- The last sheet of each stator tooth stack. Twelve teeth make the ring of a servo motor; the other 85 sheets of a stack take the same outline.
- Datum: motor axis, x along the tooth's middle.
- Frame: bore 75 mm, shrunk on with 0.1 mm. Its one 3 mm pin, on the first tooth's x, reaches in to 36.3 mm from the axis and ends level with this sheet's underside.
- Winder's chuck: holds every tooth by the groove in its back.
- Rotor: 42 mm across.
- Neighbouring teeth lie 30° to each side, and must register with this one. Four laser spots along each outer seam weld the stacks together; none lies on this sheet. No weld may touch the frame.
- Sheet below: two pegs, 1.22 mm across and 0.25 mm high, at x = 25.5 and 31.5.
- Sheet above, in the die: the first of the next stack, which must come away freely.
- Coil: 53 turns of 0.83 mm wire round the tooth.
- 360,000 a year.

Pegs on this sheet would hook the next stack, so it has plain 1.2 mm holes instead. They grip the pegs below by 0.02 mm and offer nothing above. The same progressive die makes it from 0.5 mm M400-50A strip, its peg punches driven right through.

The tooth is 6 mm wide and its shoe reaches 12.3° to each side, which leaves a 2 mm slot opening. The 43 mm bore leaves a 0.5 mm air gap. Each half of the yoke carries half the tooth's flux. It has 3.0 mm under the pin's groove and 2.8 mm at the seam, close to half the tooth.

A tongue of 0.6 mm radius on one yoke end enters a groove on the next tooth with 0.02 mm of play, so the ring closes in register. Weld grooves 0.35 mm deep keep the beads below the outside. The back groove is 3.1 mm wide for the 3 mm pin, which stands in the sheets below; on this sheet it serves the winder's chuck.

The part in FreeCAD (millimetres):

```python
"""End lamination. Pierced in place of pegs, so that the finished stack parts from the next one in the die."""

import math
import FreeCAD as App
import Part
from FreeCAD import Vector

STATOR_D = 75
TEETH = 12
SHEET_T = 0.5
STATOR_BORE = 43
SHRINK_FIT = 0.1  # the frame, bored to +0.02 at most, is heated to take the stator; at 105 C 0.01 to 0.03 is left
YOKE_X = 33.2  # from the axis to the flat inside of the yoke
TOOTH_W = 6
TOOTH_X = 23.2  # where the tooth widens into its shoe
TOOTH_R = 0.4
SHOE_ANGLE = 12.3
SHOE_T = 0.8
TONGUE_AT, TONGUE_R, TONGUE_PLAY = 36, 0.6, 0.02
INTERLOCKS = [(25.5, 0), (31.5, 0)]  # holes in this sheet, for the half-sheared pegs of the one below
INTERLOCK_D = 1.2
WELD_GROOVE_R, WELD_GROOVE_DEEP = 1, 0.35  # keeps the seam's welds under the shrink fit
STATOR_PIN_D = 3
BACK_GROOVE_W, BACK_GROOVE_X = STATOR_PIN_D + 0.1, 36.2  # in each tooth's back, for the winder's chuck and that pin


def slope(angle):
    return math.tan(math.radians(angle))


def polar(radius, angle):
    return Vector(radius * math.cos(math.radians(angle)), radius * math.sin(math.radians(angle)), 0)


HALF_SLOT = 180 / TEETH


def tooth():
    """One T-shaped segment, with a tongue on one end of its yoke and a groove in the other."""
    outer, bore = (STATOR_D + SHRINK_FIT) / 2, STATOR_BORE / 2
    flank = [
        polar(outer, HALF_SLOT),
        Vector(YOKE_X, YOKE_X * slope(HALF_SLOT), 0),
        Vector(YOKE_X, TOOTH_W / 2, 0),
        Vector(TOOTH_X, TOOTH_W / 2, 0),
        polar(bore + SHOE_T, SHOE_ANGLE),
        polar(bore, SHOE_ANGLE),
    ]
    other_flank = [Vector(p.x, -p.y, 0) for p in reversed(flank)]
    outline = Part.Wire(
        [Part.Arc(other_flank[-1], Vector(outer, 0, 0), flank[0]).toShape()]
        + Part.makePolygon(flank).Edges
        + [Part.Arc(flank[-1], Vector(bore, 0, 0), other_flank[0]).toShape()]
        + Part.makePolygon(other_flank).Edges
    )
    body = Part.Face(outline).extrude(Vector(0, 0, SHEET_T))
    corners = [
        e for e in body.Edges
        if abs(e.CenterOfMass.x - YOKE_X) < 0.01 and abs(abs(e.CenterOfMass.y) - TOOTH_W / 2) < 0.01
    ]
    body = body.makeFillet(TOOTH_R, corners)

    body = body.fuse(Part.makeCylinder(TONGUE_R, SHEET_T, polar(TONGUE_AT, HALF_SLOT))).removeSplitter()
    grooves = [Part.makeCylinder(TONGUE_R + TONGUE_PLAY, SHEET_T, polar(TONGUE_AT, -HALF_SLOT))]
    for side in (-1, 1):
        centre = polar(outer + WELD_GROOVE_R - WELD_GROOVE_DEEP, side * HALF_SLOT)
        grooves.append(Part.makeCylinder(WELD_GROOVE_R, SHEET_T, centre))
    back = Part.makeBox(BACK_GROOVE_W, BACK_GROOVE_W, SHEET_T, Vector(BACK_GROOVE_X, -BACK_GROOVE_W / 2, 0))
    grooves.append(back.makeFillet(0.25, [e for e in back.Edges if e.BoundBox.ZLength > SHEET_T / 2]))
    return body.cut(grooves)


holes = [Part.makeCylinder(INTERLOCK_D / 2, SHEET_T, Vector(x, y, 0)) for x, y in INTERLOCKS]
sheet = tooth().cut(holes).removeSplitter()

result = sheet
Part.show(result)
```
